- This pin carries the free side of a robot joint: a fork's cheek swings on it, opposite the servo that drives the fork.
- Datum: inside face of the cheek, z = 0, outward positive. The cheek is 2 mm thick.
- Bearing in the cheek: bore 6 mm, inner ring 8.2 mm outside, from z = -0.5 to 3; its outer flange is 15 mm across and also ends at z = 3.
- Fixed side: a steel foot with a socket 6.05 mm wide, mouth at z = -1, floor at z = -2.2, and an M3 thread behind it for a countersunk screw.
- Load: about 150 N across the pin with a servo stalled.
- It must go in and out by hand with the bearing in place.
- Surroundings: carpet fluff and dust.
- 28 a year.

A hand fit in a 6 mm bearing asks for a shank of 5.98 mm h6. Turned 303 stainless steel holds that size and needs no plating, which would change it.

The shank reaches the socket's floor at z = -2.2, so one M3 screw through a 3.2 mm bore clamps the pin end-on. The load acts 2.25 mm from the socket's mouth: 150 x 2.25 / 19.3 mm³ = 17 MPa, so the bore costs no needed strength.

At z = 3 an 8 mm step, 0.3 mm high, touches only the inner ring. The 14 mm cap above it clears the turning flange by that 0.3 mm and shields the gap between the rings from fluff. Its top is countersunk, so the screw lies flush and nothing catches on a passing limb. A 0.3 mm chamfer at the tip helps it find the socket.

The model, in build123d:

```python
"""Axle."""

import math
from build123d import *

SINK = {2: 4.5, 2.5: 5.6, 3: 6.8}  # ISO 10642 heads
WALL = 2
LEAD_IN = 0.3
SLIP = 0.02
PIVOT_BORE = 6
PIVOT_GAP = 3
AXLE_STEP = 8
AXLE_HEAD = 14
AXLE_TOP = 4.8
AXLE_HOLE = 3.2
AXLE_FOOT_H = 2
AXLE_SOCKET = 1.2
AXLE_D = PIVOT_BORE - SLIP


def anticlockwise(points):
    area = sum(a[0] * b[1] - b[0] * a[1] for a, b in zip(points, [*points[1:], points[0]]))
    return list(points) if area > 0 else list(reversed(points))


def outline(points, radius=0):
    """A polygon with round corners; a third number in a point is that corner's own radius."""
    points = anticlockwise(points)
    with BuildSketch() as shape:
        Polygon(*[p[:2] for p in points], align=None)
        radii = {p[:2]: p[2] if len(p) > 2 else radius for p in points}
        for r in sorted(set(radii.values()) - {0}):
            fillet([v for v in shape.vertices() if any(math.dist((v.X, v.Y), p) < 1e-6 for p in radii if radii[p] == r)], r)
    return shape.sketch


def sunk(d):
    """The countersink for a flat head, below z = 0."""
    with BuildPart() as cone:
        Cone(d / 2, SINK[d] / 2, (SINK[d] - d) / 2, align=(Align.CENTER, Align.CENTER, Align.MAX))
    return cone.part


def turned(points):
    """The half section (r, z) of a round piece, on the XZ plane."""
    return Plane.XZ * outline(points)


head = AXLE_HEAD
tip = AXLE_FOOT_H - AXLE_SOCKET - PIVOT_GAP
end = AXLE_D

collar, r = WALL + 1, AXLE_D / 2
neck = [(end / 2, tip + 1), (r, tip + 1.5)] if end < AXLE_D else []
with BuildPart() as axle:
    revolve(turned([(AXLE_HOLE / 2, tip), (end / 2 - LEAD_IN, tip), (end / 2, tip + LEAD_IN), *neck, (r, collar), (AXLE_STEP / 2, collar), (AXLE_STEP / 2, collar + 0.3), (head / 2, collar + 0.3),
                    (head / 2, AXLE_TOP - 0.6), (head / 2 - 0.6, AXLE_TOP), (AXLE_HOLE / 2, AXLE_TOP)]), Axis.Z)
    with Locations((0, 0, AXLE_TOP)):
        add(sunk(3), mode=Mode.SUBTRACT)

result = axle.part
```
